- Rear grip of a fruit picker: the palm holds it while the fingers squeeze a lever.
- Datum: the pole's axis; x runs forward from the lever's pivot, which lies 19 mm above the axis.
- Pole: 24 mm tube, rear end at x = 24, with 2.3 mm holes in its underside at x = 28.5 and 64.
- Lever: 13.4 mm wide, on a 4 mm rivet with a 22.6 mm shoulder. It swings back 52 degrees from a stop at x = 22.
- Rod: 3.6 mm wire, pinned to the lever at x = 16.5 on the axis. Its rear end sinks 6.2 mm in use. The pin is 16 mm long with 7 mm heads.
- Loads: 192 N on the pivot, 252 N thrust from the pole; separately a 200 N pull and 3 N m twist.
- Rain must drain.
- 50,000 a year.

Grip, pivot and pole socket make one PA6-GF30 moulding, parted down the middle, with slides for the socket, the underside and the screw pilots.

The socket is 49 mm deep and drafted, so four straight ribs on a 23.8 mm circle grip the tube. Two ST2.9 x 9.5 screws from below lock it. Their tips stay about 1 mm clear of the rod at its lowest.

The lever swings in a channel 14.2 mm wide at the pivot, 0.4 mm clear each side. That leaves cheeks of 4.1 mm, and the rivet presses them with 192 / (2 x 4.1 x 4) = 6 MPa. The rod's pin is wider than the channel, so the cheeks are notched where it swings.

The channel stays open below, which drains rain and keeps the palm grip hollow. A pocket in each flank cores out the hump above the socket.

The model, in FreeCAD:

```python
"""Handle."""

import FreeCAD as App
import Part
from FreeCAD import Vector
from math import radians, sin, tan

DRAFT = 0.6
POLE_D = 24
POLE_START = 24
SOCKET_D = 29.6
SOCKET_FIT, SOCKET_BORE = POLE_D - 0.2, POLE_D + 0.3  # over and between the ribs that grip the stock 24 mm tube
CRUSH_R, CRUSH_ANGLE, LEAD_IN = 1, 45, 2
RIVET_HOLE = 4.2
LEVER_W = 13.4
HANDLE_W = 22.4
SCREW_L = 9.5
PILOT = 2.3
SCREW_BOSS_D, SCREW_SEAT = 6.2, 18.4  # the seat from the pole's axis
PALM_W = 20.4
HANDLE_END, BELLY = 73, -SOCKET_D / 2
HANDLE_ROWS = [  # x, underside, top, width, height of the crown, of the keel
    (-105, -9.5, -8, 7, 0.8, 0.4),
    (-104, -10, -5.5, 14, 2.5, 1),
    (-100, -8.5, -1, 18, 4, 1.5),
    (-91, -4.5, 5.5, 19.5, 5.5, 2),
    (-77, 0.5, 13, 20, 5.5, 2),
    (-62, 5.5, 19.5, PALM_W, 5.5, 2),
    (-48, 10, 24.5, PALM_W, 5.5, 2),
    (-37, 13, 28, 21, 5.5, 2),
    (-31, 14.5, 31, 21.3, 5.5, 2),
    (-28, 15, 36, 21.5, 5.5, 2),
    (-25, 15.5, 39.5, 21.7, 5.5, 2),
    (-20, 15.5, 39.5, 22, 5.5, 2),
    (-11, 13.5, 37.5, HANDLE_W, 5.5, 2),
    (-3, 9, 36, HANDLE_W, 5.5, 3),
    (4, 2, 34.5, HANDLE_W, 6, 6),
    (11, -6, 33, 22.8, 7.5, 9),
    (17, -11.5, 31.5, 24, 12, 12),
    (24, -14.5, 30, 27.6, 21, 14.5),
    (31, BELLY, 28, SOCKET_D, 26.5, -BELLY),
    (38, BELLY, 25.5, SOCKET_D, 24.5, -BELLY),
    (45, BELLY, 23, SOCKET_D, 22, -BELLY),
    (52, BELLY, 20.5, SOCKET_D, 19.5, -BELLY),
    (59, BELLY, 18, SOCKET_D, 17, -BELLY),
    (66, BELLY, 16.5, SOCKET_D, 15.5, -BELLY),
    (HANDLE_END, BELLY, 15.5, SOCKET_D, 14.5, -BELLY)]
STOP_X = 22  # the socket's rear face, on which the open lever rests
NOTCH = [(-12, -30), (STOP_X - 1, -30), (STOP_X - 1, 4.5), (13, 4.5), (-1, 11.5), (-12, 13)]  # bares the rod's rivet
CHANNEL_W = LEVER_W + 0.8  # at the pivot
RELIEF, RELIEF_TOP = [(7, -6.5), (STOP_X - 0.8, -9.2), (STOP_X - 0.8, 9.2), (7, 6.5)], 17  # cores out the cheeks beside the socket
ROOF = [(-103, -12), (-96, -1.5), (-62, 16), (-28, 27.5), (-23, 36.7), (STOP_X - 0.5, 27.1)]  # of the channel
TEARDROP = [(24, 13.8), (54, 14), (54, 15.8), (24, 25)]
TEARDROP_WEB = 2.4  # between the two pockets
HANDLE_SCREWS = (28.5, 64)
PIVOT_Z = 19


def wedge(width, at, draft):
    """A drafted slab across y: so wide at z = at, and wider toward +z for a positive draft."""
    reach = 130
    near, far = (width / 2 + way * reach * tan(radians(draft)) for way in (-1, 1))
    corners = [(-near, at - reach), (near, at - reach), (far, at + reach), (-far, at + reach)]
    outline = Part.makePolygon([Vector(-reach, y, z) for y, z in corners + corners[:1]])
    return Part.Face(outline).extrude(Vector(2 * reach, 0, 0))


def side_outline(y, points, *fillets):
    """A closed outline of (x, z) points at y, with fillets given as (radius, corners)."""
    radii = {corner: radius for radius, corners in fillets for corner in corners}
    vertices = [Vector(x, y, z) for x, z in points]
    bends = []
    for i, point in enumerate(points):
        vertex = vertices[i]
        if point not in radii:
            bends.append((vertex,))
            continue
        radius = radii[point]
        back = (vertices[i - 1] - vertex).normalize()
        ahead = (vertices[(i + 1) % len(vertices)] - vertex).normalize()
        half = back.getAngle(ahead) / 2
        middle = (back + ahead).normalize() * (radius / sin(half) - radius)
        bends.append((
            vertex + back * (radius / tan(half)),
            vertex + middle,
            vertex + ahead * (radius / tan(half)),
        ))
    edges = []
    for i, bend in enumerate(bends):
        edges.append(Part.makeLine(bends[i - 1][-1], bend[0]))
        if len(bend) == 3:
            edges.append(Part.Arc(*bend).toShape())
    return Part.Wire(edges)


def flared(wire, direction, draft):
    """The outline extruded along its normal, widening by the draft and keeping its corners sharp."""
    grown = wire.makeOffset2D(direction.Length * tan(radians(draft)), 2)
    return Part.makeLoft([wire, grown.translated(direction)], True, True)


def tube_seat(depth):
    """A drafted socket from its mouth at z = 0, less four straight crush ribs that grip the tube."""
    axis = Vector(0, 0, 1)
    mouth = SOCKET_BORE / 2 + depth * tan(radians(DRAFT))
    rib = Part.makeCylinder(CRUSH_R, depth, Vector(SOCKET_FIT / 2 + CRUSH_R, 0, 0))
    seat = Part.makeCone(mouth, SOCKET_BORE / 2, depth)
    for angle in (0, 90, 180, 270):
        seat = seat.cut(rib.rotated(Vector(0, 0, 0), axis, angle))
    lead_in = Part.makeCone(mouth + 0.1, SOCKET_FIT / 2 - 0.1, LEAD_IN)
    return seat.fuse(lead_in).rotated(Vector(0, 0, 0), axis, CRUSH_ANGLE)


def half_ellipse(x, z, half_width, height, start):
    """Half an ellipse across the x axis, counted from +y toward +z."""
    turn = 90 if height > half_width else 0  # the major axis stands upright
    ellipse = Part.Ellipse(Vector(0, 0, 0), max(half_width, height), min(half_width, height))
    edge = ellipse.toShape(radians(start - turn), radians(start + 180 - turn))
    upright = App.Rotation(Vector(1, 1, 1), 120)  # x to y, y to z
    edge.Placement = App.Placement(Vector(x, 0, z), upright * App.Rotation(Vector(0, 0, 1), turn))
    return edge


def handle_section(x, bottom, top, width, crown, keel):
    side, high, low = width / 2, top - crown, bottom + keel
    return Part.Wire([
        half_ellipse(x, high, side, crown, 0),
        Part.makeLine(Vector(x, -side, high), Vector(x, -side, low)),
        half_ellipse(x, low, side, keel, 180),
        Part.makeLine(Vector(x, side, low), Vector(x, side, high)),
    ])


def handle_channel():
    """The hollow under palm grip and hump, in which the lever swings."""
    open_to = -60
    side = side_outline(
        HANDLE_W,
        [(ROOF[0][0] - 1, open_to), (STOP_X, open_to), (STOP_X, 0), *ROOF[::-1]],
        (4, ROOF[1:5]),
    )
    relief = Part.makePolygon([Vector(x, y, RELIEF_TOP) for x, y in RELIEF + RELIEF[:1]])
    channel = Part.Face(side).extrude(Vector(0, -2 * HANDLE_W, 0))
    channel = channel.common(wedge(CHANNEL_W, PIVOT_Z, -DRAFT))
    edges = [
        e for e in channel.Edges
        if abs(e.CenterOfMass.y) > 1 and e.BoundBox.ZMin > -13 and e.CenterOfMass.x < 15
    ]
    channel = channel.makeFillet(2.3, edges)
    return channel.fuse(flared(relief, Vector(0, 0, open_to - RELIEF_TOP), DRAFT))


def handle_bore():
    """The tube's seat, and the rod's way through its floor."""
    bore = tube_seat(HANDLE_END - POLE_START).fuse(
        Part.makeCylinder(POLE_D / 2 - 1, HANDLE_END - STOP_X + 4)
    )
    bore = bore.rotated(Vector(0, 0, 0), Vector(0, 1, 0), -90)
    return bore.translated(Vector(HANDLE_END, 0, 0))


handle = Part.makeLoft([handle_section(*row) for row in HANDLE_ROWS], True, False, False, 8)

notch = flared(
    side_outline(0, NOTCH, (4, [NOTCH[2]]), (12, [NOTCH[3]])),
    Vector(0, -SOCKET_D, 0),
    2,
)
handle = handle.cut(notch).cut(notch.mirror(Vector(0, 0, 0), Vector(0, 1, 0)))

teardrop = side_outline(
    -TEARDROP_WEB / 2,
    TEARDROP,
    (3.5, [TEARDROP[0], TEARDROP[3]]),
    (0.8, [TEARDROP[1], TEARDROP[2]]),
)
pocket = flared(teardrop, Vector(0, -SOCKET_D / 2, 0), 1)
handle = handle.cut(pocket).cut(pocket.mirror(Vector(0, 0, 0), Vector(0, 1, 0)))

for x in HANDLE_SCREWS:
    boss = Part.makeCone(
        SCREW_BOSS_D / 2, SCREW_BOSS_D / 2 + 0.4, SCREW_SEAT - POLE_D / 2, Vector(x, 0, -SCREW_SEAT)
    )
    handle = handle.fuse(boss)
for x in HANDLE_SCREWS:
    handle = handle.cut(Part.makeCylinder(PILOT / 2, SCREW_L, Vector(x, 0, -SCREW_SEAT)))

handle = handle.cut(handle_channel()).cut(handle_bore())
handle = handle.cut(
    Part.makeCylinder(RIVET_HOLE / 2, 2 * HANDLE_W, Vector(0, HANDLE_W, PIVOT_Z), Vector(0, -1, 0))
)

result = handle.removeSplitter()
Part.show(result)
```
